- Carries a toy robot's foot on the floor and drives it: up to 8 N on one wheel, 0.08 N m when the motor stalls.
- Datum: the end of the gear hub that the wheel stops against; distances run back along the axle.
- Axle: 2.5 mm steel, knurled from 7 to 12 mm.
- Bearing boss: 5 mm across, its end face at 13.05 mm. The arch's back wall is at 14.5 mm.
- The wheel enters from below, between a wall 1 mm ahead of the datum and the boss, then moves back over the boss.
- Tyre: rubber, 3.5 mm wide, centred at 10.25 mm, 20.8 mm across when fitted. It must neither slip nor come off.
- Arch: 11.3 mm from the axle at its closest.
- 600,000 a year, for use on carpet and hard floors.

The tyre must stay on and turn with the wheel, so it sits in a groove 3.5 mm wide with a 17.4 mm floor, between flanges 20 mm across. Four keys, 1.2 mm wide and 0.6 mm high, cross the floor. A stall puts 80 N mm / 8.7 mm = 9 N on them, which friction alone might not hold.

The wheel is 13.4 mm long and passes the 14.05 mm gap on its way in. Its rear hub ends 0.6 mm inside the rim, so the rim can slide back over the bearing boss and the hub keeps 0.25 mm of end play.

It is moulded in acetal, cored from both sides to a 1.4 mm web with six ribs, because a solid roller would sink and cool slowly. The groove costs two slides in the mould. The bore, 2.42 mm, grips the axle over 6.5 mm and is relieved ahead of it.

The model, in build123d:

```python
"""Wheel. A roller with a groove for the tyre, cored from both sides to a ribbed web.

The axle lies along z. The datum, where the wheel stops against the gear hub, is at z = -5, and distances back from it run toward -z.
"""

from math import copysign, cos, pi, radians, sin, tan
from build123d import *

DRAFT = 1
LEAD_IN = 0.3
INSIDE_R = 0.3
LAND = 2.4
RELIEF = 0.15
AXLE_HUB_D = 5.2
BORE_LEAD = 0.2
PRESS = 0.08
WHEEL_D, WHEEL_RIM, WHEEL_FACE, GROOVE = 20, 1.8, (-18.4, -5), (-17, -13.5)
GROOVE_D, GROOVE_DRAFT, WHEEL_WALL, WHEEL_HUB_BACK, RIBS, RIB_T = 17.4, 0.05, 1.4, -17.8, 6, 1
KEYS = 4
KEY_W = 1.2
KEY_H = 0.6
AXLE_D = 2.5
GRIP = 6.5
GATES, GATE_WELL_D, GATE_WELL = 3, 1.6, 0.3
WHEEL_GATES = (8.6, WHEEL_FACE[0] + GATE_WELL)
SLOPE = tan(radians(DRAFT))
ON_BASE = (Align.CENTER, Align.CENTER, Align.MIN)
CENTRE = [(0, 0)]


def posts(places, d, root, tip, mode=Mode.ADD):
    """Round posts or pockets, d across at the root and drafted toward the tip."""
    with Locations(*[(x, y, root) for x, y in places]):
        Cone(d / 2, d / 2 - abs(tip - root) * SLOPE, abs(tip - root), rotation=(180 * (tip < root), 0, 0), align=ON_BASE, mode=mode)


def lead_ins(places, d, mouth, inward, lead=LEAD_IN):
    """Chamfers at the mouths of holes that run up (1) or down (-1)."""
    with Locations(*[(x, y, mouth) for x, y in places]):
        Cone(d / 2 + lead, d / 2, lead, rotation=(180 * (inward < 0), 0, 0), align=ON_BASE, mode=Mode.SUBTRACT)


def holes(places, d, mouth, end, lead=LEAD_IN, land=LAND, relief=0):
    """Cored holes: a lead-in at the mouth, a drafted guide (relieved before a press seat), and a straight land at the far end."""
    way, guide = copysign(1, end - mouth), max(abs(end - mouth) - land, 0)
    with Locations(*[(x, y, min(mouth, end)) for x, y in places]):
        Cylinder(d / 2, abs(end - mouth), align=ON_BASE, mode=Mode.SUBTRACT)
    if guide:
        posts(places, d + 2 * (relief + guide * SLOPE), mouth, mouth + way * guide, Mode.SUBTRACT)
    if relief:
        lead_ins(places, d, mouth + way * guide, way, relief)
    lead_ins(places, d, mouth, way, lead + relief + guide * SLOPE)


def bore(d, mouth, end, land=None):
    """A hub's bore, chamfered where its shaft enters."""
    holes(CENTRE, d, mouth, end, BORE_LEAD, land or abs(end - mouth), RELIEF if land else 0)


def polar(r, angle):
    return (r * cos(angle), r * sin(angle))


def ring(r, count):
    """Places evenly spaced round the origin."""
    return [polar(r, 2 * pi * k / count) for k in range(count)]


def gate_wells(r, floor):
    """Wells in a back face that keep the gates' scars under it."""
    posts(ring(r, GATES), GATE_WELL_D, floor - GATE_WELL, floor, Mode.SUBTRACT)


def edges_at(part, level):
    """The edges that lie flat at a level."""
    return part.edges().filter_by(lambda edge: all(abs((edge @ t).Z - level) < 1e-4 for t in (0, 0.4, 1)))


def key_outline():
    """The outline of the keys across the groove's floor. The tyre is moulded with notches to match."""
    with BuildSketch(Plane.XY.offset(GROOVE[0] - GROOVE_DRAFT)) as keys:
        with PolarLocations(GROOVE_D / 2, KEYS):
            Rectangle(2 * KEY_H, KEY_W)
        fillet(keys.vertices(), BORE_LEAD)
    return keys.sketch


(back, front), tread, groove = WHEEL_FACE, WHEEL_D / 2, GROOVE_D / 2
web = (GROOVE[1], GROOVE[1] + WHEEL_WALL)
with BuildPart() as wheel:
    with BuildSketch(Plane.XZ):
        Polygon((0, back), (tread, back), (tread, GROOVE[0] - GROOVE_DRAFT), (groove, GROOVE[0]), (groove, GROOVE[1]),
                (tread, GROOVE[1] + GROOVE_DRAFT), (tread - (front - GROOVE[1]) * SLOPE, front), (0, front), align=None)
    revolve(axis=Axis.Z)
    fillet(edges_at(wheel, front), BORE_LEAD)
    extrude(key_outline(), GROOVE[1] - GROOVE[0] + 2 * GROOVE_DRAFT)
    posts(CENTRE, WHEEL_D - 2 * WHEEL_RIM, front, web[1], Mode.SUBTRACT)
    posts(CENTRE, GROOVE_D - 2 * WHEEL_WALL, back, web[0], Mode.SUBTRACT)
    posts(CENTRE, AXLE_HUB_D, web[1], front)
    posts(CENTRE, AXLE_HUB_D, web[0], WHEEL_HUB_BACK)
    fillet([edge for level in web for edge in edges_at(wheel, level) if edge.radius < groove - INSIDE_R], INSIDE_R)
    with BuildSketch(Plane.XY.offset(web[1])):
        with PolarLocations(tread / 2, RIBS):
            Rectangle(tread - 2 * RIB_T, RIB_T)
    extrude(amount=(front - web[1]) / 2, taper=DRAFT)
    bore(AXLE_D - PRESS, front, WHEEL_HUB_BACK, GRIP)
    gate_wells(*WHEEL_GATES)

result = wheel.part
```
